Design the plate that carries two pins inside the welded base of an underwater camera arm. Each base has two; we need 60 a year. Datum: slew axis, x forward.

- 16 mm pins at (0, 0) and (-254, -30). A stalled cylinder puts 5.1 kN on each plate at the rear pin.
- 14 mm posts pass through at (-107, 11.5), (-107, -82), (-202, 11.5) and (-275, -82).
- A side wall butts on at y = -96, from x = -286 to -107.
- A 3 mm web fills y = 23 to 26, from x = -202 to -20.
- A 3 mm bar stands through the plate at x = -169 to -166, from y = -87.8 to 13.8. It carries hose fittings at y = -6, -29, -52 and -75, each 17 mm across corners and lying along x.

The arm's flange, 85 mm ahead of the axis and 64 mm to the right, swings 90° towards negative y and must pass. Everything is welded and lives in seawater.

The plate joins two pins and four posts, and must stay open for the fittings. I cut it by laser from 4 mm 316, which welds well and, once painted, stands seawater. At the rear pin, 5.1 kN on 16 x 4 mm is 80 MPa of bearing.

Both pins sit in round ends of 26 mm radius, which leaves 18 mm of metal round each finished hole. The pin holes are bored and reamed in line to 16 mm after welding, because welding moves them, and a reamer alone would follow the moved hole. Cut at 16 mm they would leave the tools nothing, so I cut them at 15 mm, for 0.5 mm of metal a side. The base's outer plates, and the bosses between them and these, need 15 mm too, which I ask of their designers. Post holes are 14.2 mm, for an easy fit.

The rear window runs from x = -262 to -117 and y = -88 to 14, so bar, fittings and spanners pass. A pad of 10 mm radius keeps metal round the post at its corner. A second window lightens the front.

The web is let into the edge by a notch 3 mm deep, which places it for welding. From the wall to the slew pin the outline runs aslant, since a square corner there would stop the arm's swing.

The part in build123d (millimetres):

```python
"""Inner plate."""

import math
from build123d import *

SHEET = 3
WELD_GAP = 0.2
PIN_D = 16
PIN_STOCK = 1  # on the diameter: left in the pin holes, which are bored and reamed in line after welding
NOSE_R, BASE_SIDE, BASE_RAIL, BASE_T, BASE_CORNER = 26, -96, 20, 4, 5
SLEW_ANCHOR = (-254, -30)
POST_D = 14
POST_FAR, POST_NEAR = 11.5, -82
KNEE_X, HEEL_X, TAIL_X = -107, -202, -286
KNEE_R, TAIL_R = 10, 5
POSTS = [(KNEE_X, POST_FAR), (KNEE_X, POST_NEAR), (HEEL_X, POST_FAR), (-275, POST_NEAR)]
WEB_FRONT = -20
INNER_WINDOW, INNER_PAD_R = (-262, -117, -88, 14), 10  # the rear window's back, front, near and far edges; the radius of the pad round the post at its corner
LOW = (Align.CENTER, Align.CENTER, Align.MIN)


def tangent(a, b):
    """The outward normal of the line that touches two discs (x, y, r), going anticlockwise from a to b."""
    along = math.atan2(b[1] - a[1], b[0] - a[0])
    return along - math.acos((a[2] - b[2]) / math.dist(a[:2], b[:2]))


def belt(*discs):
    """The outline stretched round discs (x, y, r), given anticlockwise; r = 0 is a sharp corner."""
    rim = lambda disc, angle: (disc[0] + disc[2] * math.cos(angle), disc[1] + disc[2] * math.sin(angle))
    with BuildSketch() as sketch:
        with BuildLine():
            for before, disc, after in zip(discs[-1:] + discs[:-1], discs, discs[1:] + discs[:1]):
                arrive, leave = tangent(before, disc), tangent(disc, after)
                if disc[2]:
                    ThreePointArc(rim(disc, arrive), rim(disc, arrive + (leave - arrive) % math.tau / 2), rim(disc, leave))
                Line(rim(disc, leave), rim(after, leave))
        make_face()
    return sketch.sketch


def corners(builder):
    """The vertices at which the outline of a sketch has a kink."""
    found, edges = [], builder.edges()
    for vertex in builder.vertices():
        ways = [e.tangent_at(end) for e in edges for end in (0, 1) if (e @ end - Vector(vertex)).length < 1e-4]
        if len(ways) == 2 and abs(ways[0].dot(ways[1])) < 0.999:
            found.append(vertex)
    return found


def windowed_base_plate(rear_window, pad_r):
    nose, knee = (0, 0, NOSE_R), (KNEE_X, BASE_SIDE + KNEE_R, KNEE_R)
    rail, slant, (back, front, near, far) = NOSE_R - BASE_RAIL, tangent(knee, nose), rear_window
    inside_slant = lambda x: (x, (rail - x * math.cos(slant)) / math.sin(slant))
    with BuildSketch() as windows:
        Polygon((0, rail), (KNEE_X + BASE_RAIL, rail), inside_slant(KNEE_X + BASE_RAIL), inside_slant(0), align=None)
        Polygon((front, far), (HEEL_X, far), (SLEW_ANCHOR[0] - rail, SLEW_ANCHOR[1]), (back, near), (front, near), align=None)
        with Locations((0, 0), SLEW_ANCHOR):
            Circle(NOSE_R, mode=Mode.SUBTRACT)
        with Locations(POSTS[2]):
            Circle(pad_r, mode=Mode.SUBTRACT)
        fillet(corners(windows), BASE_CORNER)
    with BuildPart() as plate:
        extrude(belt(nose, (HEEL_X, POST_FAR, NOSE_R - POST_FAR), (*SLEW_ANCHOR, NOSE_R), (TAIL_X, BASE_SIDE + TAIL_R, TAIL_R), knee), BASE_T)
        extrude(windows.sketch, BASE_T, mode=Mode.SUBTRACT)
        with Locations((0, 0), SLEW_ANCHOR):
            Hole((PIN_D - PIN_STOCK) / 2)
        with Locations(*POSTS):
            Hole((POST_D + WELD_GAP) / 2)
    return plate.part


with BuildPart() as plate:
    add(windowed_base_plate(INNER_WINDOW, INNER_PAD_R))
    with Locations(((HEEL_X + WEB_FRONT) / 2, NOSE_R)):  # the web is let into its edge
        Box(WEB_FRONT - HEEL_X + 2 * WELD_GAP, 2 * SHEET, BASE_T, align=LOW, mode=Mode.SUBTRACT)

result = plate.part
```
